Behind the spinning disc of a combat robot, a wall must keep chips and broken pieces away from the battery packs. It stands between two hull faces 127 mm apart and two side walls 550 mm apart. Taking the disc's axis and the lower hull face as datum, the disc sweeps a 245 mm radius at heights of 20 to 55 mm, the battery boxes begin 260 mm back, and two drive belts pass through the middle at heights of 78 to 100 mm, within 60 mm of the centreline. Both hull faces have 9 mm holes at 40, 137 and 192 mm and 13 mm holes at 102 and 244 mm each side of centre, all 239 mm back; the upper face is fitted last, when no hand can reach inside. One wall is made a year.

Only 15 mm separates the disc's sweep from the battery boxes, so the wall is a 2 mm sheet of S355 with its web 256 to 258 mm back. That leaves 11 mm to the disc and 2 mm to the boxes.

There is no room for flanges behind it. They point forward instead, above and below the disc, and reach to 227 mm, which takes in the row of holes. Laser cutting and two bends give the whole channel, 549 mm wide, with a 3 mm inside radius.

The belts pass through a rounded gate of 160 × 44 mm, about 20 mm clear on each side. The upper flange has 10.5 mm holes that locate M8 weld nuts, because its screws are driven from outside after the hull is closed. The lower flange has plain 9 mm holes, since loose nuts can still be held there.

CAD program (CadQuery, mm):

```python
"""Front wall.

The origin is on the disc's axis, 35 mm below the lower hull face; y points back and z up.
The two hull faces are the inner faces of the doublers.
"""

import cadquery as cq

LEFT, RIGHT = 1, -1
SIDES = (LEFT, RIGHT)
CLEAR = {3: 3.4, 4: 4.5, 5: 5.5, 6: 6.6, 8: 9, 10: 11, 12: 13, 16: 17}


def both(points):
    """Points on the left, then their mirror images on the right."""
    return [(side * x, y) for side in SIDES for x, y in points]


def grid(xs, ys):
    return [(x, y) for x in xs for y in ys]


PLATE_T = 10
BOTTOM_Z, TOP_Z = 20, 180
FLOOR_Z, ROOF_Z = BOTTOM_Z + PLATE_T, TOP_Z - PLATE_T
HULL_X = 305
UPPER_DOUBLER_T, LOWER_DOUBLER_T = 8, 5
UPPER_DOUBLER_Z, LOWER_DOUBLER_Z = ROOF_Z - UPPER_DOUBLER_T, FLOOR_Z + LOWER_DOUBLER_T  # their inner faces
FRONT_WALL_Y, FRONT_WALL_T, FRONT_WALL_R, FRONT_FLANGE_Y = 256, 2, 3, 227
BELT_GATE_W, BELT_GATE_Z, BELT_GATE_R = 160, (102, 146), 8
BULKHEAD_Y = 239
SPINE_X = 40
BULKHEAD_SCREWS = both(grid((SPINE_X, 137, 192), [BULKHEAD_Y]))
BULKHEAD_BOLTS = both(grid((102, 244), [BULKHEAD_Y]))  # bare ties beside the front wall, drawn up to 10 N m only
WELD_NUT = dict(across_flats=14, height=6.5, pilot=10.5, pilot_h=0.8)  # DIN 929 M8, under the front wall's upper flange
WALL_T = 30
WALL_X = HULL_X - WALL_T  # inner face
INNER_X = WALL_X - 0.5  # ends of the doublers and the front wall


def channel(web, tips, bottom, top, t, r, half_length):
    """Sheet bent to a C, along x. web: its outer face; tips: the ends of the lower and upper flange, at lower y."""
    return (
        cq.Workplane("YZ")
        .polyline([
            (tips[0], bottom), (web, bottom), (web, top), (tips[1], top),
            (tips[1], top - t), (web - t, top - t), (web - t, bottom + t), (tips[0], bottom + t),
        ])
        .close()
        .extrude(half_length, both=True)
        .edges("|X").edges(">>Y[-2]").fillet(r)
        .edges("|X").edges(">Y").fillet(r + t)
    )


wall = channel(
    FRONT_WALL_Y + FRONT_WALL_T, (FRONT_FLANGE_Y, FRONT_FLANGE_Y),
    LOWER_DOUBLER_Z, UPPER_DOUBLER_Z, FRONT_WALL_T, FRONT_WALL_R, INNER_X,
)

belt_gate = (
    cq.Workplane("XY", origin=(0, FRONT_WALL_Y, sum(BELT_GATE_Z) / 2))
    .box(BELT_GATE_W, FRONT_WALL_T, BELT_GATE_Z[1] - BELT_GATE_Z[0], centered=(True, False, True))
    .edges("|Y").fillet(BELT_GATE_R)
)

result = (
    wall.cut(belt_gate)
    .copyWorkplane(cq.Workplane("XY", origin=(0, 0, UPPER_DOUBLER_Z)))
    .pushPoints(BULKHEAD_BOLTS).hole(CLEAR[12])
    .pushPoints(BULKHEAD_SCREWS).cboreHole(CLEAR[8], WELD_NUT["pilot"], FRONT_WALL_T)
)
```
